Each large bottom roller of our tracked carrier turns in a steel housing that hangs under the track beam. I need the piece that joins the two.

Take the housing's axis as datum. It runs level, across the beam. The housing is a tube 80 outside and 140 long, centred under the beam. The beam's flat lower face is 54 above the axis and 80 wide. Two wheels, 200 across, turn on either side with 92 between their rims; each rim is 87 wide. The next rollers are at least 215 away along the beam. A guard bar joins the housings from below and reaches up to 34 below the axis.

With the loaded machine on a stone, one roller may carry 8.3 kN upward. Turning adds 1.7 kN sideways at ground level, 200 below the beam. Beam and housing are structural steel, and all of it is washed by sea water and sand. We need 720 a year.

One upright plate, square to the axle, does the job: it sits on the housing like a saddle and is welded to the beam above. Laser cutting gives the profile and the 40 mm radius seat in one pass.

The plate is 20 mm thick. The side force bends it across that thickness: 1.7 kN × 200 mm / (104 × 20² / 6) = 49 MPa at the beam, and the 8.3 kN adds only 4 MPa as a straight push. But a stone under one wheel pushes up 90 mm off the plate's middle, which adds 8.3 kN × 90 mm / (104 × 20² / 6) = 108 MPa. Together that is 161 MPa. S355 yields at 345 MPa in this thickness, which leaves a twofold reserve for shocks and welds to both neighbours.

The seat wraps the housing's upper side down to 12 mm above the axis. That gives about 100 mm of weld along the arc on each face, and still lets the housing be offered up from below. Above the tube 14 mm of plate remains. The sides flare from 94 mm at the bottom to 104 mm at the beam, where the bending is greatest. In thickness it stays 36 mm clear of each wheel rim.

The model, in build123d:

```python
"""Road saddle, drawn lying flat: the housing's axis is z, and the beam lies toward +y."""

from build123d import *

CARCASS = 24
LUG_H = 22
TRACK_Z = CARCASS + LUG_H
ROAD_D = 200
ROAD_Z = TRACK_Z + ROAD_D / 2
HOUSING_D = 80
BEAM_Z = 200
SADDLE_T = 20
SADDLE_W = 104


def polygon(*corners):
    with BuildSketch() as outline:
        with BuildLine():
            Polyline(*corners, close=True)
        make_face()
    return outline.sketch


def plate(outline, thickness, holes=()):
    """A flat piece about its middle plane, with holes (x, y, d)."""
    with BuildPart() as flat:
        extrude(outline, amount=thickness / 2, both=True)
        for x, y, d in holes:
            with Locations((x, y, 0)):
                Hole(d / 2)
    return flat.part


rise = BEAM_Z - ROAD_Z

with BuildPart() as seat:
    add(plate(polygon((-SADDLE_W / 2, rise), (-HOUSING_D / 2 - 7, 12), (HOUSING_D / 2 + 7, 12), (SADDLE_W / 2, rise)), SADDLE_T))
    Hole(HOUSING_D / 2)

result = seat.part
```
